A gas tube needs an end that a loose nut can pull against a threaded body and release again. Measured from the sealing face, on one common axis, the body's flat metal nose is 19.4 mm across and holds a PTFE ring standing slightly proud. The tube, 316L, 12.7 mm outside with a 1.245 mm wall, is butt welded on without filler at most 25 mm behind the face; the weld head needs 6 mm of straight outside. The nut goes on from the tube side before welding. It has a 20.3 mm thread core and a 15.5 mm back bore, whose lip may be sharp and pushes the part forward with 6.1 kN plus preload. Inside is clean dry gas at 206 bar from −53 to 20 °C or 140 bar at 232 °C, or vacuum; the tube adds 5 N·m of bending. Yearly need: 20,000.

The weld decides the material: 316L, to match the tube. It is turned from wrought bar, because pores in cast metal could leak, then electropolished and passivated.

The stub repeats the tube's section, 12.7 mm outside and 10.2 mm inside, and the bore runs straight through. At 20 °C pressure stresses it to 100 MPa and bending adds 43 MPa, against a yield of 170 MPa. At 232 °C the two are 68 and 43 MPa against about 116 MPa, so the hot case holds with the least to spare. A 0.8 mm radius eases its root.

A 19.8 mm flange passes the nut's thread with 0.25 mm a side. At 4 mm thick it bends at about 62 MPa under 6.1 kN. The 15.3 mm shoulder centres the part in the nut's back bore. An undercut 0.2 mm deep keeps the corner radius out of the lip's way, so even a sharp lip seats flat.

The face is flat, to squeeze the ring and stop on the nose. The bore's mouth has a 0.1 mm chamfer to spare the ring, while the weld end stays square and sharp. Overall length is 21 mm.

CAD program (FreeCAD, mm):

```python
"""Gland. Axis along z: sealing face at z = 0, weld end at z = LENGTH."""

import FreeCAD as App
import Part
from FreeCAD import Vector

STUB_D = 12.7  # butt weld end for 1/2 x 0.049 in tube, ASTM A269
BORE_D = 10.2  # the tube's bore; runs straight through to a square weld end
FLANGE_D = 19.8  # passes the 7/8-14 UNF thread of the 1/2 in face seal nut
FLANGE_T = 4.0
SHOULDER_D = 15.3  # centres in the 15.5 back bore of that nut
SHOULDER_L = 4.0
LENGTH = 21.0
STUB_ROOT_R = 0.8  # eases bending stress from the tube
RELIEF_W = 0.6  # undercut behind the flange, with a 45 degree run-in
RELIEF_R = 0.2  # its radius and depth, so that even a sharp nut lip seats flat
EDGE_R = 0.2  # rims of flange and shoulder; the weld end stays sharp
MOUTH_BREAK = 0.1  # spares the PTFE ring
SHOULDER_END = FLANGE_T + SHOULDER_L
RELIEF_END = FLANGE_T + RELIEF_W
RELIEF_D = SHOULDER_D - 2 * RELIEF_R

profile = [
    (BORE_D / 2, 0),
    (FLANGE_D / 2, 0),
    (FLANGE_D / 2, FLANGE_T),
    (RELIEF_D / 2, FLANGE_T),
    (RELIEF_D / 2, RELIEF_END - RELIEF_R),
    (SHOULDER_D / 2, RELIEF_END),
    (SHOULDER_D / 2, SHOULDER_END),
    (STUB_D / 2, SHOULDER_END),
    (STUB_D / 2, LENGTH),
    (BORE_D / 2, LENGTH),
]
points = [Vector(r, 0, z) for r, z in profile]
face = Part.Face(Part.makePolygon(points + points[:1]))
gland = face.revolve(Vector(0, 0, 0), Vector(0, 0, 1), 360)


def rim(diameter, z):
    circles = [e for e in gland.Edges if isinstance(e.Curve, Part.Circle)]
    return min(circles, key=lambda e: abs(2 * e.Curve.Radius - diameter) + abs(e.Curve.Center.z - z))


gland = gland.makeFillet(STUB_ROOT_R, [rim(STUB_D, SHOULDER_END)])
gland = gland.makeFillet(RELIEF_R, [rim(RELIEF_D, FLANGE_T), rim(RELIEF_D, RELIEF_END - RELIEF_R)])
gland = gland.makeFillet(EDGE_R, [rim(FLANGE_D, 0), rim(FLANGE_D, FLANGE_T), rim(SHOULDER_D, SHOULDER_END)])
gland = gland.makeChamfer(MOUTH_BREAK, [rim(BORE_D, 0)])

result = gland
Part.show(result)
```
